Inside a robot's wrist, one part is to clamp a bearing, carry an encoder board and hold up a motor plate.

Levels are rearward from the bearing's rear face; all circles share its axis.

- Bearing: outer ring Ø60, standing 0.2 mm proud of its housing. Six M3 threads surround it on a 67 mm circle. Shim rings are at hand for the rest of that gap.
- Room: Ø75 up to 7 mm; behind that a 57 mm square with 6 mm corners, its sides along and across the board's middle line. The side over the board is open for 44 mm of its width, which leaves room for the heads of the board's screws.
- Encoder ring: Ø56, turning between 7.1 and 9.5 mm. Its hub, Ø41, runs down to the bearing.
- Board: 36 mm wide, from radius 21 to 37 mm, underside at 4.2 mm on shims of 0.2 to 1.5 mm. Two M2.5 screws, 29.5 mm out along its middle line and ±14 mm across.
- Motor plate: front face at 15 mm, four M3 screws on a 66 mm circle, at 45° to the board's middle line. It passes on 12.5 N m.
- 200 a year.

Three jobs in one piece means one set of screws and a shorter stack of tolerances between bearing, board and motor. It is milled from 6061-T6 plate, posts first.

The ring is 3.4 mm thick, so a 0.8 mm shim puts the board at 4.2 mm, near the middle of the shim range. Outside it is Ø74, to fit the room. The Ø53 bore overlaps the bearing's outer ring by 3.5 mm and clears the encoder's hub.

Four 7 mm posts rise to 15 mm. They pass the turning encoder ring with 1.5 mm to spare, stand clear of the board and keep 1.3 mm from the corners of the square room. The torque puts 12.5 / (4 × 0.033) = 95 N on each. Over 11.6 mm that bends the root to 33 MPa, far below the alloy's yield.

The six clamp screws are countersunk, to stay under the board. A shim below the rim takes up most of the 0.2 mm. Without it the ring would dish under its screws and spread the posts.

The model, in build123d:

```python
"""Motor post ring."""

import math
from typing import NamedTuple
from build123d import *

PITCH = {2.5: 0.45, 3: 0.5, 4: 0.7, 5: 0.8, 6: 1.0, 8: 1.0}  # coarse, but for M8 the fine thread M8 x 1
CLEARANCE = {2.5: 2.9, 3: 3.4, 4: 4.5, 5: 5.5, 6: 6.6}
COUNTERBORE = {2.5: 5, 3: 6, 4: 8, 5: 10, 6: 12}
SUNK_HEAD = 2.24  # ISO 10642: head over thread diameter
DRILL_POINT = 140
SLOT = (1, 1)  # travel each way in the slots that set a mesh or a gap
ENCODER_FLOOR, BOARD_T, CHIP_H, CHIP_GAP, SCALE_H, SCALE_T = 3.4, 1.6, 0.9, 0.4, 9.5, 2.4
SHIM_T = round(SCALE_H - SCALE_T - CHIP_GAP - CHIP_H - BOARD_T - ENCODER_FLOOR, 1)  # under the board; picked at assembly from 0.2 to 1.5, to set the gap
HEAD_HOLES = ((29.5, 14), (29.5, -14))
CLAMP_R, CLAMP_BORE_R, CLAMP_CIRCLE = 37, 26.5, 33.5
PLATE_T = 4
BEARING_6_Y = -43
PLATE_6_Y = -24
POST_CIRCLE = 33
POST_R = 3.5
PLANES = {"x": Plane.YZ, "y": Plane.XZ, "z": Plane.XY}
WAYS = {"x": Vector(1, 0, 0), "y": Vector(0, 1, 0), "z": Vector(0, 0, 1)}
ADD = Mode.ADD
CUT = Mode.SUBTRACT
DRILLED = []  # the holes drilled so far


def tan(degrees):
    return math.tan(math.radians(degrees))


def polar(radius, degrees, centre=(0, 0)):
    return (centre[0] + radius * math.cos(math.radians(degrees)), centre[1] + radius * math.sin(math.radians(degrees)))


def circle_of(radius, count, start=0, centre=(0, 0)):
    return [polar(radius, start + 360 * k / count, centre) for k in range(count)]


def shifted(points, centre, degrees=0):
    return [polar(math.hypot(*p), math.degrees(math.atan2(p[1], p[0])) + degrees, centre) for p in points]


def spot(axis, level, at=(0, 0)):
    """The point at a level along an axis; at holds the other two coordinates, in the order x, y, z."""
    return PLANES[axis].from_local_coords(at) + WAYS[axis] * level


def on(axis, level, at=(0, 0), side=1, turn=0):
    """The place of a part whose own z points along an axis, to that side."""
    return Plane(spot(axis, level, at), PLANES[axis].from_local_coords(polar(1, turn)), WAYS[axis] * side).location


def disc(radius, centre=(0, 0)):
    with BuildSketch() as sketch:
        with Locations(centre):
            Circle(radius)
    return sketch.sketch


def outline(*points):
    with BuildSketch() as sketch:
        with BuildLine():
            Polyline(*points, close=True)
        make_face()
    return sketch.sketch


def wrap(*circles):
    """What a string round these circles (u, v, radius; anticlockwise; radius 0 for a corner) encloses."""
    pairs = list(zip(circles, circles[1:] + circles[:1]))
    normals = [math.degrees(math.atan2(b[1] - a[1], b[0] - a[0]) - math.acos((a[2] - b[2]) / math.dist(a[:2], b[:2]))) for a, b in pairs]
    with BuildSketch() as sketch:
        with BuildLine():
            for (a, b), here, then in zip(pairs, normals, normals[1:] + normals[:1]):
                Line(polar(a[2], here, a), polar(b[2], here, b))
                if b[2]:
                    ThreePointArc(*(polar(b[2], here + (then - here) % 360 * f, b) for f in (0, 0.5, 1)))
        make_face()
    return sketch.sketch


def slot(centre, degrees, travel, radius):
    """The room for a round that slides back and forth along a heading."""
    back, forth = travel
    return wrap((*polar(-back, degrees, centre), radius), (*polar(forth, degrees, centre), radius))


def slab(axis, start, end, sketch, mode=ADD):
    """Extrudes a sketch between two levels of an axis."""
    low, high = sorted((start, end))
    return extrude(Pos(WAYS[axis] * low) * (PLANES[axis] * sketch), amount=high - low, dir=WAYS[axis], mode=mode)


class Hole(NamedTuple):
    at: Vector
    way: Vector  # into the piece
    d: float
    depth: float
    through: bool = False
    thread: float = 0  # nominal diameter
    thread_depth: float = 0
    reamed: bool = False
    counterbore: tuple = ()  # diameter, depth
    countersink: float = 0
    flat: bool = False  # its floor


def drill(*holes):
    tools = []
    for hole in holes:
        r = hole.d / 2
        section = [(r, hole.depth), (0, hole.depth + (0 if hole.through or hole.flat else r / tan(DRILL_POINT / 2)))]
        if hole.thread:
            section = [(hole.thread / 2, 0), (hole.thread / 2, hole.thread_depth), *([(0, hole.depth)] if hole.through else [(r, hole.thread_depth), *section])]
        elif hole.counterbore:
            wide, deep = hole.counterbore
            head = [(hole.countersink / 2, deep), (r, deep + hole.countersink / 2 - r)] if hole.countersink else [(r, deep)]
            section = [(wide / 2, 0), *([] if wide == hole.countersink else [(wide / 2, deep)]), *head, *section]
        else:
            section = [*([(hole.countersink / 2, 0), (r, hole.countersink / 2 - r)] if hole.countersink else [(r, 0)]), *section]
        across = Plane(hole.at, z_dir=hole.way).x_dir
        tools.append(Solid.revolve((Plane(hole.at, across, across.cross(hole.way)) * outline((0, 0), *section)).faces()[0], 360, Axis(hole.at, hole.way)))
    add(tools, mode=CUT)
    DRILLED.extend(holes)


def thread_hole(at, way, size, engaged, through=0):
    """A tapped hole for a screw that enters it so far; through: the wall, if it is tapped right through."""
    depth = round(engaged + 1.5 * PITCH[size] + 0.3, 1)
    return Hole(at, way, size - PITCH[size], through or round(depth + 1.5 * PITCH[size] + 0.5, 1), bool(through), size, through or depth)


class Screws(NamedTuple):
    """A set of screws along an axis: the level that the heads bear on, the side that they are driven from, and how much they clamp."""

    axis: str
    level: float
    side: int
    points: list
    size: float
    length: float
    grip: float
    sunk: bool = False
    button: bool = False

    @property
    def name(self):
        return f"{'ISO10642' if self.sunk else 'ISO7380' if self.button else 'ISO4762'} M{self.size:g}x{self.length:g}"

    def places(self, *frames):
        return [frame * on(self.axis, self.level, p, self.side) for frame in frames for p in self.points]

    def mirrored(self):
        return self._replace(level=-self.level, side=-self.side)

    def clear(self, recess=0, wall=0, wide=0):
        """Their holes in the piece that they clamp, with the heads recessed so far."""
        sink = SUNK_HEAD * self.size if self.sunk else 0
        bore = (wide or COUNTERBORE[self.size], recess) if recess else ()
        way = WAYS[self.axis] * -self.side
        drill(*(Hole(spot(self.axis, self.level, p) - way * recess, way, CLEARANCE[self.size], (wall or self.grip) + recess, True, counterbore=bore, countersink=sink) for p in self.points))

    def slots(self, degrees, travel=SLOT):
        """Slots in the piece that they clamp, along a heading."""
        for p in self.points:
            slab(self.axis, self.level, self.level - self.side * self.grip, slot(p, degrees, travel, CLEARANCE[self.size] / 2), CUT)

    def tap(self, through=0):
        """Their threads in the piece that they hold."""
        way = WAYS[self.axis] * -self.side
        drill(*(thread_hole(spot(self.axis, self.level, p) + way * self.grip, way, self.size, self.length - self.grip, through) for p in self.points))


def head_screws(axis, bearing_face, centre=(0, 0), degrees=0):
    return Screws(axis, bearing_face + ENCODER_FLOOR + SHIM_T + BOARD_T, 1, shifted(HEAD_HOLES, centre, degrees), 2.5, 6, SHIM_T + BOARD_T)


CLAMP_SCREWS = Screws("z", ENCODER_FLOOR, 1, circle_of(CLAMP_CIRCLE, 6), 3, 10, ENCODER_FLOOR, sunk=True)
CLAMP_HEAD_SCREWS = head_screws("z", 0)._replace(length=5)
PLATE_6_SCREWS = Screws("y", PLATE_6_Y, 1, circle_of(POST_CIRCLE, 4, 45), 3, 10, PLATE_T)


def make_bearing_clamp_ring():
    with BuildPart() as ring:
        slab("z", 0, ENCODER_FLOOR, disc(CLAMP_R) - disc(CLAMP_BORE_R))
        CLAMP_SCREWS.clear()
        CLAMP_HEAD_SCREWS.tap(through=ENCODER_FLOOR)
    return ring.part


top = PLATE_6_Y - PLATE_T - BEARING_6_Y
with BuildPart() as ring:  # the ring that clamps the bearing, with four posts for the motor plate
    add(make_bearing_clamp_ring())
    for p in PLATE_6_SCREWS.points:
        slab("z", ENCODER_FLOOR, top, disc(POST_R, p))
    PLATE_6_SCREWS._replace(axis="z", level=top + PLATE_T).tap()

result = ring.part
```
